Eight branch circuits return through this neutral conductor to one 63 A feed terminal. It sits in a plastic tray, and installers may cut it shorter from the right.

From the lower front edge of its straight run, at mid-bar (x right, y back, z up): the feed pin is 6 wide at x −45.1, top z 25.9. Eight branch pins, 4 wide, start at x −23.1, 17.6 apart, top z 22.8, with up to 40 A each. All front faces are at y 3.5. Terminals take 1.8 thickness.

The run stands on a floor at z 0 against a wall at y 0. Behind it is a rib from y 2.8 to 3.8, 9.5 high. The rib has a springy ridge with its crest at y 2.2, z 7.2, and a low one at y 1.9, z 2.3. Round 2.5 mm notches, centred on y 1.5 at x −40.1 and −35.1, cut both ridges from z 1.2 up.

It must resist a 10 N lift and stay located lengthwise after cutting. Yearly need: 50,000.

The awkward size is the 3.5 mm step from the run to the pins. Two square bends in 1.8 mm copper with a 1.5 mm inside radius need 2 × 2.4 = 4.8 mm. I turn each tooth through 70° instead, so that a short sloping crank carries it over the rib.

The comb is stamped from ETP copper coil in one piece, with no joints in the current path. Its spine is 5.6 mm high: 10.1 mm², or 6.3 A/mm² at 63 A. A branch tooth has 7.2 mm² for its 40 A.

Half-sheared pegs, 1.5 mm across and 0.8 mm proud, snap 0.4 mm under the springy ridge. Five are enough, under the feed tooth and every second branch, and a comb cut back to two branches still has two.

Two keys, 0.6 mm proud, sit in the notches beside the feed tooth. That end is never cut off, so a shortened comb stays located.

The part in build123d (millimetres):

```python
"""Comb N."""

from math import cos, radians, sin, sqrt
from build123d import *

CAP_FLOOR = 0.7  # an end cap's lip under the tray; the pins' overall heights count from its underside
WALL = 1.2
RIB_T = 1
GAP = 1  # between a spine and the ribs, so that creepage from a crossing bridge runs down to the low beads
LOW_BEAD = (3.5, 1)
POLES = ["L1", "L2", "L3", "N"]
COPPER = 1.8
SPINE_H = 5.6
SPINE_END, CORNER_R = 1.2, 1  # a spine's length beyond its outer teeth, and the teeth's roots
SLOT_PITCH = COPPER + 2 * GAP + RIB_T
SPINE_Y = {"L1": WALL + 2 * SLOT_PITCH, "L2": WALL + SLOT_PITCH, "L3": WALL, "N": 26.9}  # front faces
PEG_D, PEG_H, PEG_Z = 1.5, 0.8, 5.6  # half-sheared pegs in the teeth's roots snap under the catch bead
KEY_H, KEY_X = 0.6, (5, 10)  # two lower pegs beside the feed tooth locate a comb along the bar
BRIDGE_Z = 10.9  # underside
BEND_R = 1.5  # inside; a tighter bend cracks the copper
JOGGLE = 70  # the short neutral crank slopes, as two square bends of that radius don't fit
FEED_PIN, BRANCH_PIN = (6, 27.8, 4), (4, 24.7, 3)
FEED_X, FEED_PITCH = -99.1, 18
BRANCH_X, BRANCH_PITCH, BRANCHES = FEED_X + 67.4, 17.6, 8
NEUTRAL_SHIFT = 8.6
FRONT_ROW, ROW_GAP = 18.4, 10.2
REAR_ROW = FRONT_ROW + COPPER + ROW_GAP
MID_R = BEND_R + COPPER / 2
BEND_Z = BRIDGE_Z - WALL - BEND_R  # where the teeth start to bend, above the spine's lower edge
KEY_Z = LOW_BEAD[0] - WALL  # above that edge, as the pegs are
ON_BASE = (Align.CENTER, Align.MIN)


def teeth(pole):
    """Each tooth of a comb: x, offset from spine to pin, width, height above the spine's lower edge, tip radius."""
    n = POLES.index(pole)
    branches = [BRANCH_X + i * BRANCH_PITCH for i in range(BRANCHES)]
    pins = [(FEED_X + n * FEED_PITCH, REAR_ROW, FEED_PIN)]
    if pole == "N":
        pins += [(x + NEUTRAL_SHIFT, REAR_ROW, BRANCH_PIN) for x in branches]
    else:
        pins += [(x, FRONT_ROW, BRANCH_PIN) for x in branches[n::3]]
    return [(x, row - SPINE_Y[pole], width, top - CAP_FLOOR - WALL, r) for x, row, (width, top, r) in pins]


def spine_ends(pole):
    sides = [x + side * width / 2 for x, _, width, *_ in teeth(pole) for side in (-1, 1)]
    return min(sides) - SPINE_END, max(sides) + SPINE_END


def pegs(pole):
    """A peg under each phase tooth and every other neutral tooth, so that a shortened comb keeps two."""
    return [x for x, *_ in teeth(pole)][::2 if pole == "N" else 1]


def keys(pole):
    """Both keys stand at the feed end, which is never cut off and from which the copper can expand."""
    return [teeth(pole)[0][0] + x for x in KEY_X]


def half_shears(pole):
    """A comb's pegs and keys: x, height above the spine's lower edge, how far they stand out."""
    return [(x, PEG_Z, PEG_H) for x in pegs(pole)] + [(x, KEY_Z, KEY_H) for x in keys(pole)]


def crank(offset):
    """The angle of a tooth's two bends, and the straight length between them."""
    angle = 90 if offset > 2 * MID_R else JOGGLE
    return angle, (offset - 2 * MID_R * (1 - cos(radians(angle)))) / sin(radians(angle))


def arch(width, radius):
    """The height of a pin's arched tip."""
    return radius - sqrt(radius**2 - width**2 / 4)


pole = "N"

start, end = spine_ends(pole)
with BuildPart() as comb:
    with BuildSketch(Plane.XZ) as spine:
        with Locations((start, 0)):
            Rectangle(end - start, SPINE_H, align=Align.MIN)
        for x, _, width, *_ in teeth(pole):
            with Locations((x, 0)):
                Rectangle(width, BEND_Z, align=ON_BASE)
        fillet(spine.vertices().group_by(Axis.Y)[1].sort_by(Axis.X)[1:-1], CORNER_R)
    extrude(amount=-COPPER)
    # Each peg and key leaves a pit in the front face
    for x, z, height in half_shears(pole):
        for y, mode in (COPPER, Mode.ADD), (0, Mode.SUBTRACT):
            with BuildSketch(Plane.XZ.offset(-y)):
                with Locations((x, z)):
                    Circle(PEG_D / 2)
            extrude(amount=-height, mode=mode)
    for x, offset, width, top, tip_r in teeth(pole):
        angle, straight = crank(offset)
        shoulder = top - arch(width, tip_r)
        # Bridge and pin
        with BuildSketch(Plane.YZ.offset(x)):
            with BuildLine():
                root = JernArc((COPPER / 2, BEND_Z), (0, 1), MID_R, -angle)
                bridge = PolarLine(root @ 1, straight, 90 - angle)
                heel = JernArc(bridge @ 1, bridge % 1, MID_R, angle)
                Line(heel @ 1, (offset + COPPER / 2, shoulder))
            trace(line_width=COPPER)
        extrude(amount=width / 2, both=True)
        # Arched tip, which leads the pin into its terminal
        with BuildSketch(Plane.XZ.offset(-offset)):
            with BuildLine():
                tip = RadiusArc((x - width / 2, shoulder), (x + width / 2, shoulder), tip_r)
                Line(tip @ 1, tip @ 0)
            make_face()
        extrude(amount=-COPPER)

result = comb.part
```
